This is the closed end of a 210 bar hydraulic cylinder on a digging grab. It also carries the valve that locks the oil in.

- Barrel: 82.55 mm outside, 70 mm bore, S355. The joint must be permanent and carry 80.8 kN of end load, repeatedly.
- Valve: M16 × 1.5 stud, 12 mm long, on a neck 22 mm in diameter and 8 mm long. It stands radially on top. Its body reaches 40 mm from the stud's axis toward the barrel and must not touch it.
- The retracting piston stops here with 54.4 kN.
- Oil must be able to push the piston off again from that position.
- No hose or pipe between valve and cylinder.
- 200 a year.

The barrel is S355, so a turned S355 bottom welds to it without trouble. A 6 mm long spigot of 69.8 mm diameter centres it in the bore and backs the weld. With the bevel on the barrel it forms a 60 degree V through the whole wall: 80.8 kN / 1,504 mm² = 54 MPa.

The valve sets the thickness. A 23 mm spot face for its neck has to fit between the weld and the end, so the bottom is 32 mm long behind the weld's root, with the port at 19 mm. That leaves 4.2 mm beside the V and 1.5 mm at the end. With 28 mm and the port at 15 mm, the spot face would end 0.2 mm from the edge of the V, and the weld would melt its rim and could run under the neck. The seat lies 37 mm from the axis, so the valve's body starts at 45 mm and clears the barrel by 3.7 mm.

A 7 mm gallery leads from the port into a 20 mm hole, 27 mm deep, that opens in the spigot's face. With the piston resting there, 210 bar on that hole still pushes with 6.6 kN and starts it moving. The rest of the face takes the piston's stop at about 17 MPa.

The model, in CadQuery:

```python
"""Cylinder bottom. z runs along the cylinder's axis toward the barrel, from the root of the weld; y is up, toward the valve."""

import cadquery as cq


def stepped(*steps):
    """Points (r, z) of a turned contour. Each step: diameter, from, to, and the chamfers at its two ends (negative in a bore)."""
    points = []
    for d, z0, z1, c0, c1 in steps:
        points += [(d / 2 - c0, z0), (d / 2, z0 + abs(c0)), (d / 2, z1 - abs(c1)), (d / 2 - c1, z1)]
    return list(dict.fromkeys(points))


PORT_PITCH = 1.5
PORT_THREAD = 14.5
PORT_DRILL = 17
GALLERY_D = 7
BORE = 70
BARREL_D = 82.55
BOTTOM_SPIGOT, BOTTOM_L, BOTTOM_FLAT, BOTTOM_SPOT, VALVE_PORT_D, VALVE_PORT_Z = 6, 32, 37, 23, 16, -19  # the spot face keeps 4.2 mm from the weld's V
ROOT_D, V_HALF = BORE + 1, 3.3  # a 60 degree V through the whole wall, welded onto the bottom's spigot as its backing: 54 MPa
BOTTOM = [*stepped((BARREL_D, -BOTTOM_L, -V_HALF, 3, 0)), (ROOT_D / 2, 0), *stepped((BORE - 0.2, 0, BOTTOM_SPIGOT, 0, 1))]
BOTTOM_WAY = (20, 27)  # diameter and depth of the oil way behind the piston
VALVE_NECK = 8


def port(body, at, way_depth, d):
    """A tapped oil port with its gallery, cut into the body from above, along -y."""
    for size, depth in ((d, PORT_THREAD), (d - PORT_PITCH, PORT_DRILL), (GALLERY_D, way_depth)):
        body = body.cut(cq.Workplane("XZ", origin=at).circle(size / 2).extrude(depth))
    return body


bottom = (
    cq.Workplane("XZ")
    .polyline([(0, BOTTOM[0][1]), *BOTTOM, (0, BOTTOM[-1][1])])
    .close()
    .revolve(360, (0, 0), (0, 1))
    .faces(">Z")
    .workplane(origin=(0, 0, BOTTOM_SPIGOT))
    .hole(*BOTTOM_WAY)
)
valve_port = (0, BOTTOM_FLAT, VALVE_PORT_Z)
bottom = bottom.cut(cq.Workplane("XZ", origin=valve_port).circle(BOTTOM_SPOT / 2).extrude(-VALVE_NECK))
bottom = port(bottom, valve_port, BOTTOM_FLAT, VALVE_PORT_D)

result = bottom
```
